- Closes one end of a diesel tank that lies in a generator's skid, and carries the drain.
- The tank's tray is 3 mm steel, 1,354 mm wide inside, with 3 mm inside corner radii. The lid's underside is 232 mm above the tray's floor. All of these meet the end.
- Datum: the floor's upper face and the tank's centreline.
- A threaded steel boss goes in from outside: spigot 31.6 mm diameter and 3 mm long, body 40 mm, thread M20 x 1.5.
- The valve in it points sideways and reaches 57 mm from its axis, toward a skid plate whose inner face is 694 mm from the centreline. Hands reach it through that plate.
- Pressure: 20 kPa, from the fuel's depth and hard braking.
- Must be fuel-tight. 120 a year.

A flat plate does this job. Taken as a strip 232 mm high held at floor and lid, 3 mm S235 sees 0.020 × 232² / 8 / 1.5 = 90 MPa, well under its yield. The same thickness as the tray also makes an even weld, and the boss's 3 mm spigot ends flush inside.

The plate is laser-cut to 1,354 x 232 mm, with its two lower corners rounded to 3 mm to follow the tray's bends.

The drain hole is 32 mm, an easy fit for the spigot. Its centre is 24 mm above the floor, so the 40 mm body clears the floor by 4 mm. That is room for a 3 mm fillet but not for a torch: the boss is welded all round before the plate goes into the tray, and the floor's seam under it is run from inside, before the lid goes on. The hole lies 610 mm from the centreline, where the valve's outlet ends 27 mm short of the skid plate. The thread's lower edge is 14 mm above the floor, so the set must be tilted to drain the last of the fuel.

CAD program (FreeCAD, mm):

```python
"""Tank drain end.

z = 0 is the tray's underside, 3 mm below the floor's upper face; y = 0 is the tank's centreline.
"""

import FreeCAD as App
import Part
from FreeCAD import Vector

FORK_H = 100
BOSS_D = 32
TANK_Y = 680
TANK_TOP = 335
TANK_T = 3
VALVE_Y = 610
VALVE_Z = 127


def make_tank_end():
    width = 2 * (TANK_Y - TANK_T)
    height = TANK_TOP - FORK_H - TANK_T
    end = Part.makeBox(TANK_T, width, height, Vector(-TANK_T / 2, -width / 2, TANK_T))
    bottom_corners = [
        e for e in end.Edges
        if abs(e.Length - TANK_T) < 1e-6 and abs(e.CenterOfMass.z - TANK_T) < 1e-6
    ]
    return end.makeFillet(TANK_T, bottom_corners)


end = make_tank_end()
hole = Part.makeCylinder(BOSS_D / 2, 2 * TANK_T, Vector(-TANK_T, VALVE_Y, VALVE_Z - FORK_H), Vector(1, 0, 0))
end = end.cut(hole)

result = end
Part.show(result)
```
